- Front right leg of a farmhouse-style end table, also used at the rear left.
- Datum: floor and table middle. Foot centre 216 mm right, 255 mm forward; rising, the leg leans 7° inwards and 15° rearwards.
- It carries a 25 mm side wall. The wall's outer face is 169 mm from the middle at 240 mm height and leans out 15°; its lower edge is square to that face.
- Behind the wall, a 15 mm floor board has its edge 155 mm from the middle, centred at 258 mm height. The leg's fixing should reach it.
- Two 22 x 48 mm rails, one running rearwards and one across, meet the leg; their centre lines cross its axis 73 mm up.
- Load: 330 N down; a 250 N horizontal knock at the foot, shared by two legs.
- No screw heads may show.
- The lathe takes 300 mm between centres.
- 600 a year.

Weight should press on wood, not hang on screws. The top of the leg is notched so that the wall's lower edge stands on a shoulder of about 380 mm2; 330 N gives 0.9 MPa. Above it is a glued seat, 50 mm wide and 52 mm high, which takes the knock at about 1.5 MPa; pine parts across the grain at 2 to 3 MPa, and the screws back the glue.

The leg is a chamfered 50 mm pine square, 298 mm long, turned except at two blocks that stay square for the wall and the rails. The thinnest neck is 34 mm; all 250 N on one leg would bend it to about 9 MPa. The lathe sets the length. A 318 mm leg would have a seat 73 mm high, stressed to only 0.8 MPa, but its blank is 18 mm too long for the lathe's centres, and a chuck gains nothing, as its jaws stand out further than the drive centre. The drive centre goes in the sole, where its marks don't show; the notch cuts away most of the tail centre's.

Two screws start in 9.5 mm button holes and rise 12 degrees from square. Driven square, the lower one would pass under the floor board. The upper one sits low enough to leave 10 mm of wood between its hole and the leg's top where it enters the wall; it is 45 mm long, to go 21 mm into the wall. The wall's designer is asked to put its pilot hole 35.5 mm up the outer face from the lower edge and 173 mm from the table's middle, 14 mm lower than a 318 mm leg would have it. The rails get dowel holes and one counterbored screw each, at staggered heights so that the screws pass.

CAD program (FreeCAD, mm):

```python
"""Right leg, drawn upright: the origin is the middle of its sole, X points out of the table, Y rearwards and Z up the leg.

AT_LEG is its place from the floor and the table's middle.
"""

from math import acos, cos, radians, sin, tan
import FreeCAD as App
import Part
from FreeCAD import Vector

KEEL_X = 169
KEEL_Z = 240
SIDE_LEAN = 15
EASE = 3
BLANK = 800  # longer than any board
LEG, LEG_LENGTH, LEG_CHAMFER = 50, 298, 5  # the lathe takes 300 between centres
FOOT_X, FOOT_Y, SPLAY, RAKE = 216, 255, 7, 15
BUN, BUN_R, QUIRK = 24.5, 16, 1.5
TURNING = [  # radius, height, rounding
    (BUN, 0, BUN_R), (BUN, 26, 14), (17, 34, QUIRK),  # bun foot
    (25, 39, 10), (34, 49, 3), (34, 107, 3), (26.5, 116, 15), (20.5, 120, QUIRK),  # lower block
    (24.5, 123, 3), (24.5, 128.5, 3.5), (17.5, 131.5, QUIRK), (24, 136.5, 2.5),  # rings
    (16.5, 143, 10), (18, 156, 40), (27, 184, 22), (17.5, 199, QUIRK),  # cove and vase
    (25, 203.5, 2.5), (17, 208, QUIRK), (25, 211, 10), (35, 221, 0)]  # ring, upper block
SCREW_D = 4
CLEAR_D = 4.5
SEAT_D = 7.5
TIP_ROOM = 1
LEG_SKEW = 12  # the leg screws rise from their buttons' holes, so that the lower one runs on into the floor board
POINT = 0.3  # a drill's point, in diameters
DOWEL_D, DOWEL, DOWEL_PITCH = 8, 32, 12
STEM_D = 9.5
STEM = 5
LEG_BUTTON_AT = [(8, 280), (-8, 255)]  # across and along the leg; the upper screw rises towards the leg's top
SIDE_RAIL_SCREW_AT, END_RAIL_SCREW_AT = 84, 78  # staggered so that the screws pass each other
HEAD_RISE = SCREW_D - SEAT_D / 2
DOWEL_HOLE = DOWEL / 2 + TIP_ROOM
LEG_SINK, RAIL_GRIP = STEM + TIP_ROOM, LEG - STEM  # a leg screw lies just under its button; a plug bottoms on its screw
LEG_TILT = acos(cos(radians(SPLAY)) * cos(radians(RAKE)))
FOOT_Z = BUN_R * (1 - cos(LEG_TILT)) + (BUN - BUN_R) * sin(LEG_TILT)


def pos(x=0, y=0, z=0):
    return App.Placement(Vector(x, y, z), App.Rotation())


def rot(axis, angle):
    return App.Placement(Vector(0, 0, 0), App.Rotation(axis, angle))


X, Y, Z = Vector(1, 0, 0), Vector(0, 1, 0), Vector(0, 0, 1)
ACROSS = rot(Y, 90)
AT_SIDE = pos(KEEL_X, 0, KEEL_Z) * rot(Z, 90) * rot(X, 90 + SIDE_LEAN)
AT_LEG = pos(FOOT_X, -FOOT_Y, FOOT_Z) * rot(Y, -SPLAY) * rot(X, -RAKE)
# the rail seats face into the leg, the button seats out of it
RAIL_SEATS = [pos(0, LEG / 2, SIDE_RAIL_SCREW_AT) * rot(X, 90), pos(-LEG / 2, 0, END_RAIL_SCREW_AT) * ACROSS]
RAIL_DOWELS = [pos(z=z) * seat for seat in RAIL_SEATS for z in (DOWEL_PITCH, -DOWEL_PITCH)]
BUTTON_SEATS = [pos(LEG / 2, y, z) * ACROSS for y, z in LEG_BUTTON_AT]
HEADS = [seat * pos(z=-LEG_SINK / 2) * rot(Y, LEG_SKEW) * pos(z=-LEG_SINK / 2) for seat in BUTTON_SEATS]


def turning(rows=TURNING):
    """The leg's turned line, from the sole to the upper block."""
    points = [Vector(0, 0, 0)] + [Vector(r, 0, z) for r, z, _ in rows]
    edges, last = [], points[0]
    for before, corner, after, row in zip(points, points[1:], points[2:], rows):
        back, on = (before - corner).normalize(), (after - corner).normalize()
        half = back.getAngle(on) / 2
        reach = row[2] / tan(half)
        start, end = corner + back * reach, corner + on * reach
        middle = corner + (back + on).normalize() * (row[2] / sin(half) - row[2])
        edges.append(Part.LineSegment(last, start).toShape())
        edges.append(Part.Arc(start, middle, end).toShape())
        last = end
    edges.append(Part.LineSegment(last, points[-1]).toShape())
    return edges


def cutter(points):
    """A drill's solid, from its radii and heights."""
    outline = Part.makePolygon([Vector(r, 0, z) for r, z in points + points[:1]])
    return Part.Face(outline).revolve(Vector(0, 0, 0), Z, 360)


def drill(body, places, tool):
    for place in places:
        bit = tool.copy()
        bit.Placement = place
        body = body.cut(bit)
    return body


button_hole = cutter([
    (0, 0), (STEM_D / 2, 0), (STEM_D / 2, -LEG_SINK), (0, -LEG_SINK - POINT * STEM_D)])
countersink = cutter([
    (0, 0), (SCREW_D, 0), (CLEAR_D / 2, CLEAR_D / 2 - SCREW_D), (CLEAR_D / 2, -LEG), (0, -LEG)])
# a counterbore down to the screw's head, a countersink and a clearance hole
screw_seat = cutter([
    (0, LEG), (STEM_D / 2, LEG), (STEM_D / 2, 0), (SEAT_D / 2, 0),
    (CLEAR_D / 2, (CLEAR_D - SEAT_D) / 2), (CLEAR_D / 2, -LEG), (0, -LEG)])
dowel_hole = Part.makeCylinder(DOWEL_D / 2, DOWEL_HOLE)

top_r, top_z, _ = TURNING[-1]
blank_end = Part.makePolygon([
    Vector(top_r, 0, top_z), Vector(top_r, 0, BLANK), Vector(0, 0, BLANK), Vector(0, 0, 0)])
turned = Part.Face(Part.Wire(turning() + blank_end.Edges)).revolve(Vector(0, 0, 0), Z, 360)
# the side's glued seat, with a shoulder under its edge
side = Part.makeBox(BLANK, BLANK, LEG, Vector(-BLANK / 2, 0, -LEG))
side.Placement = AT_LEG.inverse() * AT_SIDE

leg = Part.makeBox(LEG, LEG, LEG_LENGTH, Vector(-LEG / 2, -LEG / 2, 0))
leg = leg.makeChamfer(LEG_CHAMFER, [e for e in leg.Edges if e.BoundBox.ZLength > LEG_LENGTH / 2])
leg = leg.makeFillet(EASE, [e for e in leg.Edges if e.BoundBox.ZMin > LEG_LENGTH - EASE])
leg = leg.common(turned).cut(side)
leg = drill(leg, BUTTON_SEATS, button_hole)
leg = drill(leg, HEADS, countersink)
leg = drill(leg, [seat * pos(z=RAIL_GRIP - HEAD_RISE) for seat in RAIL_SEATS], screw_seat)
leg = drill(leg, RAIL_DOWELS, dowel_hole)

result = leg
Part.show(result)
```
